- The right half (y above 0) of the cover over a mobile robot's base. It must come off sideways while the cabinet above stays in place.
- Datum: base centre on the floor, z up.
- Deck under it: 780 x 472 mm, top at z = 348. On the deck stands a plate of 720 x 416 mm. The cabinet's skin, 796 x 480 mm, starts at z = 352.4.
- Brackets at both ends have M5 nuts at y = 90, z = 245 and 280. Their faces lie at x = ±439.4 and ±437.8, leaning in 2.7 degrees.
- A scanner body, radius 51 mm, stands at (375, 220) from z = 222 to 316. Scanning beams pass at z = 205; keep above 208.
- Camera lenses, 16 mm across, look out of the front (x negative) at y = 18 and 48, z = 270.
- 50 a year.

At 50 a year a big shell calls for a cheap tool, so I form it from ABS, 4 mm thick. The sheet has to leave its mould: the walls lean in 4.5 over the lower 97, which matches the brackets, and the top edge is rounded.

The cabinet leaves 4.4 above the deck, and the 4 mm rim slides into that gap. The opening is 740 x 430 for the whole cover, so it clears the plate on the deck, and this half is open along the middle and draws straight out. Four 6 mm holes in the end walls take the screws, two at each end, all within reach from outside.

The wall runs up from z = 211 to a crease at 308, then bevels in to the top at 352. The corner radius of 70 is centred on the scanner; at the scanner's top about 2 mm is left. Two 20 mm holes clear the lenses.

CAD program (CadQuery, mm):

```python
"""Right upper shell."""

import math
import cadquery as cq

BASE_L, BASE_W, BASE_H, BASE_R = 890, 580, 352, 70
SHELL_Z, SHELL_CREASE, SHELL_BEVEL, SHELL_T, SHELL_DRAFT = 211, 308, 42, 4, 4.5
SHELL_OPENING = (740, 430, 20)
SHELL_BRACKET_Y = 90
SHELL_SCREW_ZS = (245, 280)
DEPTH_CAMERA_Z, DEPTH_LENSES = 270, (-48, -18, 18, 48)
COVER_SEAM = 0.8


def rounded_rect(length, width, corner):
    return cq.Sketch().rect(length, width).vertices().fillet(corner)


def hood_body(rows, edge, wall=0.0):
    """A formed cover as one solid, through rows (z, inset); with a wall, the room inside it."""
    if wall:
        leans = [math.atan2(b[1] - a[1], b[0] - a[0]) for a, b in zip(rows, rows[1:])]
        levels = [
            rows[0][0] - wall,
            *(row[0] - wall * math.sin((a + b) / 2) / math.cos((a - b) / 2) for row, a, b in zip(rows[1:], leans, leans[1:])),
            rows[-1][0] - wall,
        ]

        def inside(k, z):
            (z0, u0), (z1, u1) = rows[max(k - 1, 0)], rows[max(k, 1)]
            slope = (u1 - u0) / (z1 - z0)
            return u0 + slope * (z - z0) + wall * math.hypot(1, slope)

        rows = [(z, inside(k, z)) for k, z in enumerate(levels)]
    sections = [
        rounded_rect(BASE_L - 2 * inset, BASE_W - 2 * inset, BASE_R - inset).moved(cq.Location(cq.Vector(0, 0, z)))
        for z, inset in rows
    ]
    return (
        cq.Workplane("XY")
        .placeSketch(*sections)
        .loft(ruled=True)
        .edges()
        .filter(lambda e: e.BoundingBox().zlen < 1 and e.Center().z > rows[0][0] + 2)
        .fillet(edge - wall)
    )


SHELL_ROWS = [(SHELL_Z, 0), (SHELL_CREASE, SHELL_DRAFT), (BASE_H, SHELL_BEVEL)]
SHELL_EDGE = 9
SHELL_LEAN = math.atan(SHELL_DRAFT / (SHELL_CREASE - SHELL_Z))
SHELL_END = cq.Plane(
    origin=(BASE_L / 2, SHELL_BRACKET_Y, SHELL_Z),
    xDir=(0, 1, 0),
    normal=(math.cos(SHELL_LEAN), 0, math.sin(SHELL_LEAN)),
)  # the normal points out of the end wall, y runs up it

opening = (
    cq.Workplane("XY", origin=(0, 0, BASE_H))
    .placeSketch(rounded_rect(*SHELL_OPENING))
    .extrude(-2 * SHELL_T)
)

screw_holes = (
    cq.Workplane(SHELL_END)
    .pushPoints([(0, z - SHELL_Z) for z in SHELL_SCREW_ZS])
    .circle(6 / 2)
    .extrude(-(SHELL_T + 2))
)

lens_holes = (
    cq.Workplane("YZ", origin=(-BASE_L / 2, 0, DEPTH_CAMERA_Z))
    .pushPoints([(y, 0) for y in DEPTH_LENSES if y > 0])
    .circle(20 / 2)
    .extrude(12)
)

right_half = cq.Workplane("XY", origin=(0, COVER_SEAM / 2, 0)).box(
    2 * BASE_L, BASE_W, 2 * BASE_H, centered=(True, False, False)
)

result = (
    hood_body(SHELL_ROWS, SHELL_EDGE)
    .cut(hood_body(SHELL_ROWS, SHELL_EDGE, SHELL_T))
    .cut(opening)
    .cut(screw_holes)
    .cut(screw_holes.mirror("YZ"))
    .cut(lens_holes)
    .intersect(right_half)
)
```
